Volume and tone on an electric guitar are each set by turning a small shaft, often without looking and in the middle of a song. This piece goes on that shaft. Datum: the guitar's face, at the shaft's axis.

- Shaft: 6 mm, round and plain, ending 10.9 mm above the face. It turns 300° between stops, and the piece mustn't slip on it.
- Round the shaft: a hexagon nut, 10 mm across flats, up to 2.6 mm high, and a threaded bush, 7 mm across, up to 2.9 mm.
- It must not rub on the face.
- No other control comes within 23 mm of the axis.
- It comes off with a hex key for repairs.
- Sweaty fingers; black like the other fittings.
- 4,000 a year.

A plain shaft offers nothing to key on, so an M4 set screw clamps it. That calls for a metal that holds a thread: brass C360, turned from bar, drilled and tapped at the side, then plated with black nickel.

The knob is 19 mm across and 18 mm high with a domed top, which leaves at least 13 mm to the next control for the fingers. It sits 1 mm above the face.

A recess in its foot, 14 mm wide and 2.6 mm deep, clears the nut's 11.5 mm corners and leaves 0.7 mm over the bush. Above it the 6.1 mm bore grips 7.3 mm of shaft and ends 1.1 mm beyond the shaft's tip, so the shaft can't hold the knob off its height.

The set screw lies 6.5 mm above the foot, near the middle of the gripped length. At 6 mm long it ends about 0.5 mm below the surface, out of the fingers' way.

CAD program (CadQuery, mm):

```python
"""Knob. z = 0 is its foot, 1 mm above the guitar's face; z points away from the face."""

import math

import cadquery as cq

POINT = 0.3  # length of a 118 degree drill's point, in diameters
KNOB_D = 19
KNOB_H = 18
KNOB_DOME = 3.5
KNOB_EDGE = 0.4
KNOB_BORE, KNOB_RECESS, KNOB_SCREW_Z = (6.1, 11), (14, 2.6), 6.5  # for a 6 mm shaft

# the dome is a sphere centred on the axis
dome_r = ((KNOB_D / 2) ** 2 + KNOB_DOME**2) / (2 * KNOB_DOME)
half_angle = math.asin(KNOB_D / 2 / dome_r) / 2
dome_mid = (
    dome_r * math.sin(half_angle),
    KNOB_H - dome_r * (1 - math.cos(half_angle)),
)

knob = (
    cq.Workplane("XZ")
    .lineTo(KNOB_D / 2 - KNOB_EDGE, 0)
    .lineTo(KNOB_D / 2, KNOB_EDGE)
    .lineTo(KNOB_D / 2, KNOB_H - KNOB_DOME)
    .threePointArc(dome_mid, (0, KNOB_H))
    .close()
    .revolve(360, (0, 0), (0, 1))
)

# shaft bore with its drill point
bore_d, bore_depth = KNOB_BORE
bore = (
    cq.Workplane("XZ")
    .polyline([
        (0, 0),
        (bore_d / 2, 0),
        (bore_d / 2, bore_depth),
        (0, bore_depth + POINT * bore_d),
    ])
    .close()
    .revolve(360, (0, 0), (0, 1))
)
recess = cq.Workplane("XY").circle(KNOB_RECESS[0] / 2).extrude(KNOB_RECESS[1])

# screw hole, from the bore out through the -X side
screw = cq.Workplane("YZ", origin=(0, 0, KNOB_SCREW_Z)).circle(2).extrude(-KNOB_D)

result = knob.cut(bore).cut(recess).cut(screw)
```
